- Joins a tie rod to a crank in a mower's deck lift, so that the rod can pull while the crank turns 47°.
- Crank: 6 mm plate with a reamed 12 mm hole. Datum: the plate's inboard face and the hole's axis.
- Rod: 8 mm, square to that axis, its centre 14 mm from the datum face. It passes through the part and must be able to slide.
- On the rod, 16 mm washers bear on both sides of the part, one under a nut and one under a spring.
- Pull: about 370 N in normal lifting, 1,800 N if the deck jams.
- The part must not tilt in the crank, or it bends the rod.
- Slow movement, outdoors, grass and water. 1,200 a year.

The washers need flat seats and the crank needs a round journal. Square 16 mm bar gives the flats without milling, so only one end is turned. Free-cutting steel suits the turning and the cross hole, and zinc protects it.

The journal is 11.96 mm in the 12 mm hole, which keeps the tilt small. It is 6.5 mm long in the 6 mm plate, so that a nut on the M8 stub seats its washer on the journal's end and leaves the crank free to turn. Hot-rolled 6 mm plate may be 0.3 mm over: a 6.1 mm journal would then be 0.2 mm short, and the nut would clamp the crank, which can bend the rod as it turns. At 6.5 mm, 0.2 mm stays free even in that plate, and the journal's close fit in the hole still holds the tilt to 0.4°. A 2 mm relief, 6.2 mm across, ends the thread at the journal.

The body is 27 mm long, so a 16 mm washer fits fully on the flat around the cross hole. That hole is 8.5 mm, which lets the rod slide. In a jam the journal's root sees 1,800 × 14 / 168 mm³ = 150 MPa, well inside what this steel bears.

The part in build123d (millimetres):

```python
"""Swivel. From square bar, so that the washers on the tie rod lie flat. Its M8 nut seats on the journal and leaves it free in the crank."""

from build123d import *

ON = (Align.CENTER, Align.CENTER, Align.MIN)
UNDER = (Align.CENTER, Align.CENTER, Align.MAX)
LEAD_IN = 0.5
CRANK_Y, CRANK_T = 237, 6
TIE_D = 8
TIE_Y = 223
SWIVEL_D, SWIVEL_L, SWIVEL_STUB, RELIEF = 16, 27, 13, (6.2, 2)
SWIVEL_JOURNAL = 11.96
SWIVEL_FLOAT = 0.5  # the crank's hot-rolled plate may be 0.3 over
SWIVEL_GRIP = CRANK_T + SWIVEL_FLOAT
SWIVEL_HOLE = CRANK_Y - TIE_Y

with BuildPart() as swivel:
    Box(SWIVEL_D, SWIVEL_D, SWIVEL_L, align=ON)
    Cylinder(SWIVEL_JOURNAL / 2, SWIVEL_GRIP, align=UNDER)
    with Locations((0, 0, -SWIVEL_GRIP)):
        Cylinder(8 / 2, SWIVEL_STUB, align=UNDER)
        Cylinder(8, RELIEF[1], align=UNDER, mode=Mode.SUBTRACT)
        Cylinder(RELIEF[0] / 2, RELIEF[1], align=UNDER)
    chamfer(swivel.edges().group_by(Axis.Z)[0], 2 * LEAD_IN)
    with Locations(Location((0, 0, SWIVEL_HOLE), (0, 90, 0))):
        Hole((TIE_D + 0.5) / 2)

result = swivel.part
```
